The left hip of a walking robot pitches and then rolls. This part links the two motions: the pitch drive turns it, and it holds the thigh's roll drive from in front. Datum: the roll axis, midway along the thigh's top; x outward, y backward, z up.

- Pitch output: face at x -69, centre z 30, 54 diameter; six M5 on a 36 circle, two 3 mm dowels. The pelvis ends at x -71.
- Roll output: face at y -37, looking forward, 44 diameter; six M4 on a 30 circle, two 3 mm dowels.
- The thigh's top is a drum, 112 diameter and 70 wide. It rolls 130° out and 12° in, and enters from behind. Below the drum the thigh is 116 deep; scoops for the fork's cheeks reach 57 under the roll axis at the drum's faces and 80 at the thigh's front and back, and run straight out through both sides, rising 8°.
- A separate bearing cheek closes the fork at y 36, with two M5 screws at x -63.5, z 2 and 58.

Peak torques are 120 Nm in pitch and 60 Nm in roll; one leg carries 500 N standing. 100 a year, for indoor use.

Two outputs at right angles must hold their position under 120 and 60 Nm, so one piece carries both seats. I mill it from a block of 6061-T6.

The fork is open behind, where the bearing cheek is screwed on; otherwise the drum could not enter. The clearance bore has a 58 mm radius, 2 mm more than the drum, and the cheek stands 1 mm from its face. The front cheek is 12 mm thick. Its screws clamp 6 mm, with their heads sunk from outside. The pitch screws clamp 5 mm and are reached through the fork. Each takes 120 / (6 x 0.018) = 1.1 kN at peak.

The base is a 118 mm disc round the pitch axis, cut flat at y 36; the bearing cheek carries the rest of it. Above the thigh's bore it grows thick, so stepped pockets go up to 32 mm deep from the pelvis side, with 3 mm walls and a slanting rib between them. Pockets in the cheek leave 2 mm outside. Hollow-dowel seats round the two M5 threads locate the bearing cheek.

The model, in build123d:

```python
"""Left hip yoke."""

import cmath
import math
from collections import namedtuple
from functools import cache
from build123d import *

LEFT = 1
HIP_X, HIP_DROP = 127, 30   # hip roll axis: from the middle, and under the pitch axis
RANGE = {"shoulder pitch": (-80, 180), "shoulder roll": (-20, 95), "arm yaw": (-95, 95), "elbow": (0, 142), "wrist": (-100, 100),
         "hip pitch": (-60, 127), "hip roll": (-12, 130), "thigh yaw": (-90, 90), "knee": (0, 155), "ankle": (-13, 72)}
CLEAR = {2.5: 2.9, 3: 3.4, 4: 4.5, 5: 5.5, 6: 6.6}
COUNTERBORE = {3: 6.5, 4: 8, 5: 9.5}
DOWEL = 3
DOWEL_PROUD = 3
PRESS = 0.02
SLIP = 0.03
DOWEL_SEAT = 3.6
PILOT_PLAY, PILOT_DEPTH = 0.1, 1
WALL = 2
CORNER = 5.5
DEEP_CORNER = 7.5
Drive = namedtuple("Drive", "name body rim length cover bore circle screw nose wall roller gear out_circle out_screw "
                            "teeth module face stator ears rotor_bearing sun_bearing socket phases rated peak rpm")
Phases = namedtuple("Phases", "name width thick length pin pitch amps")
LARGE_SOCKET = Phases("Large phase socket", 16, 5.2, 14, 3.5, 5.4, 60)
DRIVE_A = Drive("A", 120, 120, 50, 10, 104, 112, 4, 76, 5, (50, 66, 8), 66, 36, 5, (12, 42, 96), 0.6, 14, (70, 96, 16, 2.5), (85, 4, 8), "6800", "684", 32, LARGE_SOCKET, 40, 120, 167)
DRIVE_B = Drive("B", 94, 106, 50, 10, 90, 98, 4, 71, 5, (40, 65, 10), 56, 30, 4, (12, 42, 96), 0.5, 11, (60, 82, 11, 2.5), (80, 4, 8), "6800", "684", 32, LARGE_SOCKET, 20, 60, 180)
OUTPUT = 6
SHOULDER_STEP = 4                        # a shoulder is so much wider than the bearing ring's seat
MOUNT_WALL = 4                           # of the link that a drive is screwed to
OUT_ANGLES = range(30, 390, 60)
DOWEL_ANGLES = (60, -60)
DRUM_R, DRUM_HALF = 56, 35
CHEEK = DRUM_HALF + 1                    # inner face of the yokes' cheeks
ROLL_FACE = MOUNT_WALL - DRUM_HALF
YOKE_CLEAR = DRUM_R + 2
HIP_CHEEK_R, HIP_HALF, HIP_BEVEL, HIP_BASE_R, HIP_RIM = 46, 48, 9, 59, 6
HIP_RAMP = 30                            # the cheek's flat ends so far from the roll axis
PELVIS_HALF = 56
HIP_TIES = ((-63.5, 2), (-63.5, 58))
HIP_TIE = 5
HIP_STEPS = (41.5, 46)
HIP_POCKETS, HIP_WALL, HIP_RIB = (0, 10, 15, 20, 23, 27, 32), 3, 135
BELOW = (Align.CENTER, Align.CENTER, Align.MAX)
CUT, KEEP = Mode.SUBTRACT, Mode.INTERSECT
VIEWS = {"x": (Plane.YZ, (1, 0, 0)), "y": (Plane.XZ, (0, 1, 0)), "z": (Plane.XY, (0, 0, 1))}


def polar(r, angle, centre=(0, 0)):
    return centre[0] + r * math.cos(math.radians(angle)), centre[1] + r * math.sin(math.radians(angle))


def circle_of(d, angles):
    return [polar(d / 2, a) for a in angles]


def outline(*corners):
    """A polygon; a third number rounds that corner."""
    area = sum(a[0] * b[1] - b[0] * a[1] for a, b in zip(corners, corners[1:] + corners[:1]))
    with BuildSketch() as sketch:
        Polygon(*[c[:2] for c in (corners if area > 0 else corners[::-1])], align=None)
        for u, v, *radius in corners:
            if radius:
                fillet(sketch.vertices().sort_by_distance((u, v, 0))[0], radius[0])
    return sketch.sketch


def disc(d, at=(0, 0)):
    with BuildSketch() as sketch, Locations(at):
        Circle(d / 2)
    return sketch.sketch


def pad(u0, u1, v0, v1, radius=0):
    return outline(*[(u, v, radius) if radius else (u, v) for u, v in ((u0, v0), (u1, v0), (u1, v1), (u0, v1))])


def bar(a, b, width):
    with BuildSketch() as sketch:
        SlotArc(Edge.make_line(a, b), width)
    return sketch.sketch


def tangent_angle(r, point, way):
    """Where the line from a point touches a circle about the origin."""
    return math.degrees(math.atan2(point[1], point[0]) + way * math.acos(r / math.hypot(*point))) % 360


def hairpin(r, start, end, reach=300):
    """An arc counter-clockwise from start to end, closed by its two tangents."""
    a, b = polar(r, start), polar(r, end)
    far_a, far_b = polar(reach, start - 90, a), polar(reach, end + 90, b)
    with BuildSketch() as sketch:
        with BuildLine():
            ThreePointArc(a, polar(r, (start + end) / 2), b)
            Polyline(b, far_b, polar(2 * reach, (start + end) / 2 + 180), far_a, a)
        make_face()
    return sketch.sketch


def track(a, m, b):
    """The line or arc through three points (complex numbers), as t -> (point, normal to its left), and q -> distance."""
    sweep = 2 * cmath.phase((b - m) / (m - a))
    if abs(sweep) < 2e-3:
        return lambda t: (a + (b - a) * t, 1j * (b - a) / abs(b - a)), lambda q: abs(a + (b - a) * min(max(((q - a) / (b - a)).real, 0), 1) - q)
    centre = (a * cmath.exp(1j * sweep) - b) / (cmath.exp(1j * sweep) - 1)
    spoke = a - centre
    return (lambda t: (centre + spoke * cmath.exp(1j * sweep * t), -math.copysign(1, sweep) * spoke / abs(spoke) * cmath.exp(1j * sweep * t)),
            lambda q: abs(abs(q - centre) - abs(spoke)) if 0 <= cmath.phase((q - centre) / spoke) / sweep <= 1 else min(abs(q - a), abs(q - b)))


def tracks(wire, counter_clockwise):
    """A closed wire as lines and arcs in running order, with a fan of normals at each corner that turns right."""
    loose = []
    for edge in wire.edges():
        count = 1 if edge.geom_type == GeomType.LINE else math.ceil(edge.length / (2 * edge.radius if edge.geom_type == GeomType.CIRCLE else 30))
        points = [complex(p.X, p.Y) for p in edge.positions([k / (2 * count) for k in range(2 * count + 1)])]
        loose += [points[k:k + 3] for k in range(0, 2 * count, 2) if edge.length > 1e-3]
    chain = [loose.pop()]
    while loose:
        k, way = min(((k, way) for k in range(len(loose)) for way in (1, -1)), key=lambda kw: abs(loose[kw[0]][::kw[1]][0] - chain[-1][2]))
        chain.append(loose.pop(k)[::way])
    if (sum((a.conjugate() * m + m.conjugate() * b).imag for a, m, b in chain) > 0) != counter_clockwise:
        chain = [three[::-1] for three in chain[::-1]]
    chain, out = [track(*three) for three in chain], []
    for (spot, gap), (following, _) in zip(chain, chain[1:] + chain[:1]):
        (corner, normal), turn = spot(1), cmath.phase(following(0)[1] / spot(1)[1])
        out.append((spot, gap))
        if turn < -1e-4:
            out.append((lambda t, p=corner, n=normal, a=turn: (p, n * cmath.exp(1j * a * t)), None))
    return out


def eased(shape, radius, pocket=True, wall=0):
    """What a cutter of that radius clears of a pocket, leaving a wall; or what it leaves of an outline."""
    edges = [t for face in shape.faces() for k, wire in enumerate([face.outer_wire(), *face.inner_wires()]) for t in tracks(wire, pocket == (k == 0))]
    reach, runs = radius + wall, []

    def at(spot, t, off):
        point, normal = spot(t)
        return point + normal * off

    def free(spot, t):
        centre = at(spot, t, reach)
        return all(gap(centre) > reach - 1e-10 for _, gap in edges if gap)

    for spot, _ in edges:       # the stretches that the cutter can touch
        count = 4 + int(abs(at(spot, 0, reach) - at(spot, 1, reach)))
        marks, was = [], False
        for k in range(count + 1):
            if free(spot, k / count) != was:
                lo, hi = max(k - 1, 0) / count, k / count
                for _ in range(40 * bool(k)):
                    lo, hi = ((lo + hi) / 2, hi) if free(spot, (lo + hi) / 2) == was else (lo, (lo + hi) / 2)
                marks, was = marks + [hi], not was
        marks += [1] * was
        runs += [(spot, t0, t1) for t0, t1 in zip(marks[::2], marks[1::2]) if abs(at(spot, t0, reach) - at(spot, t1, reach)) > 0.05]
    loops = []
    while runs:                 # joined by arcs of the cutter's own radius
        loop = [runs.pop()]
        while (near := min(runs + loop[:1], key=lambda run: abs(at(run[0], run[1], reach) - at(loop[-1][0], loop[-1][2], reach)))) is not loop[0]:
            loop.append(runs.pop(runs.index(near)))
        bows = []
        for (spot, t0, t1), (following, u0, _) in zip(loop, loop[1:] + loop[:1]):
            end, centre = at(spot, t1, wall), at(spot, t1, reach)
            turn = cmath.phase(following(u0)[1] / spot(t1)[1])
            bows += [(at(spot, (t0 + t1) / 2, wall), end), (centre + (end - centre) * cmath.exp(0.5j * (turn + 2 * math.pi * (turn < -1))), at(following, u0, wall))]
        bows = [bow for bow, before in zip(bows, bows[-1:] + bows) if abs(bow[1] - before[1]) > 0.03]
        threes = [(before[1], *bow) for bow, before in zip(bows, bows[-1:] + bows)]
        wire = Wire([Edge.make_three_point_arc(*[(p.real, p.imag) for p in (a, m, b)]) if abs(((m - a) / (b - a)).imag * abs(b - a)) > 1e-4 else
                     Edge.make_line((a.real, a.imag), (b.real, b.imag)) for a, m, b in threes])
        loops.append(((sum((a.conjugate() * m + m.conjugate() * b).imag for a, m, b in threes) > 0) == pocket, wire))
    islands = [wire for outer, wire in loops if not outer]
    faces = [Face(wire, [w for w in islands if Face(wire).is_inside(w.position_at(0))]) for outer, wire in loops if outer]
    return Sketch([face if face.normal_at().Z > 0 else -face for face in faces])


def cut_at(body, axis, at):
    """A body's section, as a sketch in that view."""
    plane, way = VIEWS[axis]
    faces = body.intersect(laid(axis, pad(-500, 500, -500, 500), at))
    faces = [plane.to_local_coords(Pos(Vector(way) * -at) * face) for face in (faces.faces() if faces else [])]
    return Sketch([face if face.normal_at().Z > 0 else -face for face in faces])


def terraces(body, axis, depths, within, keep=(), corner=CORNER, mouth=None, wall=WALL):
    """A stepped pocket that follows the body's outside at the wall's thickness. within and keep bound it, and it stays the wall's thickness off them as well."""
    way = math.copysign(1, depths[-1] - depths[0])
    for start, end in zip(depths, depths[1:]):
        room = cut_at(body, axis, end + way * (wall - 0.5)) & within
        for island in keep:
            room -= island
        room = eased(room, DEEP_CORNER if abs(end - (depths[0] if mouth is None else mouth)) > 47 else corner, wall=wall)
        if room.faces():
            slab(axis, room, start, end, CUT)


def laid(axis, shape, at):
    """A sketch in the side (x), front (y) or top (z) view, moved along that axis."""
    plane, way = VIEWS[axis]
    return Pos(Vector(way) * at) * (plane * shape)


def slab(axis, shape, start, end, mode=Mode.ADD):
    extrude(laid(axis, shape, start), amount=abs(end - start), dir=Vector(VIEWS[axis][1]) * math.copysign(1, end - start), mode=mode)


def ruled(axis, sections, mode=Mode.ADD):
    loft([laid(axis, shape, at) for at, shape in sections], ruled=True, mode=mode)


def seat(axis, at, spot=(0, 0), out=1, across=None):
    """A frame on a face that looks along +axis or -axis."""
    plane, way = VIEWS[axis]
    return Plane(plane.from_local_coords(spot) + Vector(way) * at, across or plane.x_dir, Vector(way) * out)


def seats(axis, at, spots, out=1):
    return [seat(axis, at, spot, out) for spot in spots]


def round_seats(plane, d, angles, lift=0):
    return [plane.offset(lift).shift_origin(plane.from_local_coords((*spot, lift))) for spot in circle_of(d, angles)]


def flipped(plane, lift=0):
    return Plane(plane.origin + plane.z_dir * lift, plane.x_dir, -plane.z_dir)


def holes(planes, d, depth):
    with Locations(*planes):
        Cylinder(d / 2, depth, align=BELOW, mode=CUT)


def screw_holes(planes, m, depth, head_room=0):
    """Clearance holes under the planes, counterbored above them."""
    holes(planes, CLEAR[m], depth)
    if head_room:
        holes([flipped(p) for p in planes], COUNTERBORE[m], head_room)


def dowel_seats(planes, m, tight):
    """Reamed counterbores for the hollow dowels across a seam: tight in the tapped half."""
    holes(planes, m + 2 + (-PRESS if tight else SLIP), DOWEL_SEAT)


def output_mount(plane, drive, grip, head_room=0):
    """The pilot recess, dowel holes and screw holes in a piece that lies on a drive's output."""
    face = plane.offset(OUTPUT)
    holes([face], flange_d(drive) + PILOT_PLAY, PILOT_DEPTH)
    holes([flipped(p) for p in round_seats(face, drive.out_circle, DOWEL_ANGLES)], DOWEL + SLIP, DOWEL_PROUD + 0.6)
    screw_holes(round_seats(face, drive.out_circle, OUT_ANGLES, grip), drive.out_screw, grip, head_room)


def handed(piece, side):
    if side == LEFT:
        return piece
    with BuildPart() as other:
        add(mirror(piece, Plane.YZ, mode=Mode.PRIVATE))
    return other.part


def flange_d(drive):
    return drive.roller[0] + SHOULDER_STEP


ROLL_DRIVE = seat("y", ROLL_FACE, out=-1, across=(0, 0, -1))                          # in the upper arm or thigh, and in its yoke
HIP_DRIVE = seat("x", PELVIS_HALF - MOUNT_WALL - HIP_X, (0, HIP_DROP), across=(0, 0, 1))
HIP_BASE = PELVIS_HALF + 1 - HIP_X
HIP_GRIP = 5
CHEEK_GRIP = 6


def cheek(r, top, bottom, inset=0):
    """A cheek's outline: round about the roll axis, with straight edges through two points of the base."""
    return hairpin(r - inset, tangent_angle(r, bottom, 1) - 360, tangent_angle(r, top, -1), 150)


def hip_room():
    return hairpin(YOKE_CLEAR, RANGE["hip roll"][1], 180 + RANGE["hip roll"][0])


@cache
def hip_yoke():
    top, bottom = (HIP_BASE + HIP_RIM, HIP_DROP + HIP_BASE_R + 2), (HIP_BASE, HIP_DROP - HIP_BASE_R - 4)
    edge, rise = HIP_HALF - HIP_BEVEL, HIP_BASE_R + 1
    full, inner = cheek(HIP_CHEEK_R, top, bottom), cheek(HIP_CHEEK_R, top, bottom, rise - edge)
    slant = math.degrees(math.atan2(HIP_DROP, -HIP_BASE))
    with BuildPart() as yoke:
        ruled("x", [(HIP_BASE, disc(2 * HIP_BASE_R, (0, HIP_DROP))), (HIP_BASE + HIP_RIM, disc(2 * HIP_BASE_R, (0, HIP_DROP))), (50, disc(2 * HIP_BASE_R + 14, (0, -16)))])
        ruled("y", [(-rise, inner), (-edge, full), (edge, full), (rise, inner)], KEEP)
        for way in (-1, 1):     # the flat of each cheek, and the ramp up to the base
            flat = outline((-HIP_RAMP, way * HIP_HALF, 8), (-HIP_RAMP - 25, way * (HIP_HALF + 25)), (80, way * (HIP_HALF + 25)), (80, way * HIP_HALF))
            extrude(Rot(0, slant, 0) * flat, amount=100, both=True, mode=CUT)
        slab("y", hip_room(), -CHEEK, CHEEK, CUT)
    return yoke.part


def yoke_front(whole, steps, ties, m):
    room = disc(2 * YOKE_CLEAR - 24) + pad(-20, 90, -80, 40)       # the pockets keep a tool holder's width from the base
    add(whole)
    split(bisect_by=seat("y", CHEEK), keep=Keep.BOTTOM)
    terraces(whole, "y", [-y for y in (CHEEK, *steps)], room, [disc(flange_d(DRIVE_B)), bar((0, 0), (-70, 0), 1)], 3.5)
    output_mount(ROLL_DRIVE, DRIVE_B, CHEEK_GRIP, 20)
    holes(seats("y", CHEEK, ties), m, 15)
    dowel_seats(seats("y", CHEEK, ties), m, True)


side = LEFT

axis, floors = (0, HIP_DROP), [HIP_BASE + depth for depth in HIP_POCKETS]
hub_and_rib = [disc(flange_d(DRIVE_A), axis), bar(axis, polar(70, HIP_RIB, axis), 0.5)]
with BuildPart() as yoke:
    yoke_front(hip_yoke(), HIP_STEPS, HIP_TIES, HIP_TIE)
    output_mount(HIP_DRIVE, DRIVE_A, HIP_GRIP, 40)
    for steps, front in ((floors[:-2], -HIP_BASE_R), (floors[-3:], -CHEEK)):      # the pockets keep off the tie screws, and the last two steps off the cheek
        terraces(hip_yoke(), "x", steps, disc(2 * HIP_BASE_R, axis) & pad(front - 1, CHEEK - 16, 5, 100), hub_and_rib, wall=HIP_WALL)

result = handed(yoke.part, side)
```
